Wanted: the shade of a small clamp lamp, 20,000 a year. Datum: the lampholder's axis and the top face of the shade.

- A 40 mm lampholder barrel passes through the top. Two claws, 20 to 22.3 mm from the axis, press on the top face; a screwed ring presses from below, 43 mm across, widening to 47 mm over 9 mm.
- Beside the top a wing nut turns, coming as near as 25 mm to the axis and down to 3 mm below the datum. The lamp's joint also needs room to swing there.
- The bulb's 45 mm globe ends 60 mm below the datum. With the lamp pointing down, it must be hidden from eyes looking up at less than 20°.
- The bulb gives off up to 15 W; warm air must escape.
- A nameplate, 44 × 17 mm, goes on the side, centred 89 mm down, on two 2 mm fixings 36 mm apart.
- At most 250 mm across and 0.25 kg, since the weight tips the lamp.
- Holes cannot be punched once the piece is formed.

Weight and glare pull against each other: a deep shade hides the bulb but tips the lamp. Steel DC01 at 0.38 mm gives a shade 220 mm across and 109 mm high for about 185 g, and hides the globe up to 23°.

The top is only 46 mm across, to clear the wing nut, and a tapered neck leaves the joint room before the dome of 93.5 mm radius begins. Drawn from a blank of about 280 mm, so narrow a neck would split, so the shade is spun on a CNC lathe.

The flat top has a 40.5 mm hole for the barrel. A rolled 2.8 mm bead stiffens the thin rim and hides its cut edge.

Three 8 mm vents in the neck and two 2.3 mm holes for the nameplate are drilled in a jig after spinning; the latter leave room for paint. Powder coat is black outside and white inside, to throw the light down.

The part in CadQuery (millimetres):

```python
"""Shade."""

from math import acos, atan2, cos, degrees, radians, sin, sqrt, tan
import cadquery as cq

SHADE_T, SHADE_HOLE_D = 0.38, 40.5
RIM_D, BEAD_D, BEAD_ANGLE = 220, 2.8, 240
TOP_D, TOP_R, NECK_FOOT_D = 46, 1.5, 61
DOME_R, DOME_CENTRE, DOME_FOOT_D, BLEND_R = 93.5, -119, 183, 3
FLARE_SLOPE = 19
VENT_D, VENT_DOWN, VENT_COUNT, VENT_TURN = 8, 15, 3, -44
BADGE_T = 0.46
BADGE_RISE = 18.5
RIVET_SPREAD = 11
COATED_HOLE_D = 2.3  # the rivet holes in the shade, with room for its powder coat
O, Y, Z = (0, 0, 0), (0, 1, 0), (0, 0, 1)
BADGE = cq.Location((0, 0, DOME_CENTRE), Y, 90 - BADGE_RISE) * cq.Location(O, Z, 90)
RIVETS = [cq.Location(O, Y, side * RIVET_SPREAD) * cq.Location((0, 0, DOME_R + BADGE_T)) for side in (-1, 1)]
NECK_H = -DOME_CENTRE - sqrt(DOME_R ** 2 - NECK_FOOT_D ** 2 / 4)
NECK_SLOPE = degrees(atan2((NECK_FOOT_D - TOP_D) / 2, NECK_H))
VENTS = [cq.Location(O, Z, VENT_TURN + k * 360 / VENT_COUNT) * cq.Location((TOP_D / 2, 0, 0), Y, 90 - NECK_SLOPE)
         * cq.Location((VENT_DOWN, 0, 0))
         for k in range(VENT_COUNT)]


def polar(centre, radius, angle):
    return (centre[0] + radius * cos(radians(angle)), centre[1] + radius * sin(radians(angle)))


def on(bend, part, inset=0):
    """The point in (r, z) at a part of a bend's length, inset from the outside of the shade."""
    centre, radius, start, end = bend
    return polar(centre, radius - inset, start + part * (end - start))


def shade_profile():
    """The section of the shade in (r, z), from the lamp hole to the end of the rolled rim."""
    # a bend is its centre, radius (negative where hollow) and the angles of its outward normal
    neck, flare = radians(NECK_SLOPE), radians(90 - FLARE_SLOPE)
    dome_centre = (0, DOME_CENTRE)
    foot_r, foot_h = DOME_FOOT_D / 2, sqrt(DOME_R ** 2 - DOME_FOOT_D ** 2 / 4)

    neck_reach = TOP_D / 2 * cos(neck) - DOME_CENTRE * sin(neck) + BLEND_R
    flare_reach = foot_r * cos(flare) + foot_h * sin(flare) + BLEND_R
    dome_start = NECK_SLOPE + degrees(acos(neck_reach / (DOME_R + BLEND_R)))
    dome_end = 90 - FLARE_SLOPE - degrees(acos(flare_reach / (DOME_R + BLEND_R)))

    bead_start = (RIM_D - BEAD_D * (1 - sin(radians(FLARE_SLOPE)))) / 2
    bead_z = DOME_CENTRE + foot_h - (bead_start - foot_r) * tan(radians(FLARE_SLOPE))
    bead_centre = polar((bead_start, bead_z), -BEAD_D / 2, 90 - FLARE_SLOPE)

    top = ((TOP_D / 2 - TOP_R * (1 - sin(neck)) / cos(neck), -TOP_R), TOP_R, 90, NECK_SLOPE)
    blend = (polar(dome_centre, DOME_R + BLEND_R, dome_start), -BLEND_R, NECK_SLOPE, dome_start)
    dome = (dome_centre, DOME_R, dome_start, dome_end)
    foot = (polar(dome_centre, DOME_R + BLEND_R, dome_end), -BLEND_R, dome_end, 90 - FLARE_SLOPE)
    bead = (bead_centre, BEAD_D / 2, 90 - FLARE_SLOPE, 90 - FLARE_SLOPE - BEAD_ANGLE)

    return (
        cq.Workplane("XZ")
        # outside
        .moveTo(SHADE_HOLE_D / 2, 0)
        .lineTo(*on(top, 0))
        .threePointArc(on(top, 0.5), on(top, 1))
        .lineTo(*on(blend, 0))
        .threePointArc(on(blend, 0.5), on(blend, 1))
        .threePointArc(on(dome, 0.5), on(dome, 1))
        .threePointArc(on(foot, 0.5), on(foot, 1))
        .lineTo(*on(bead, 0))
        .threePointArc(on(bead, 0.5), on(bead, 1))
        # inside
        .lineTo(*on(bead, 1, SHADE_T))
        .threePointArc(on(bead, 0.5, SHADE_T), on(bead, 0, SHADE_T))
        .lineTo(*on(foot, 1, SHADE_T))
        .threePointArc(on(foot, 0.5, SHADE_T), on(foot, 0, SHADE_T))
        .threePointArc(on(dome, 0.5, SHADE_T), on(dome, 0, SHADE_T))
        .threePointArc(on(blend, 0.5, SHADE_T), on(blend, 0, SHADE_T))
        .lineTo(*on(top, 1, SHADE_T))
        .threePointArc(on(top, 0.5, SHADE_T), on(top, 0, SHADE_T))
        .lineTo(SHADE_HOLE_D / 2, -SHADE_T)
        .close()
    )


shade = shade_profile().revolve(360, (0, 0, 0), (0, 1, 0))
for vent in VENTS:
    shade = shade.cut(cq.Workplane(cq.Plane(vent)).circle(VENT_D / 2).extrude(10, both=True))
for rivet in RIVETS:
    shade = shade.cut(cq.Workplane(cq.Plane(BADGE * rivet)).circle(COATED_HOLE_D / 2).extrude(5, both=True))

result = shade
```
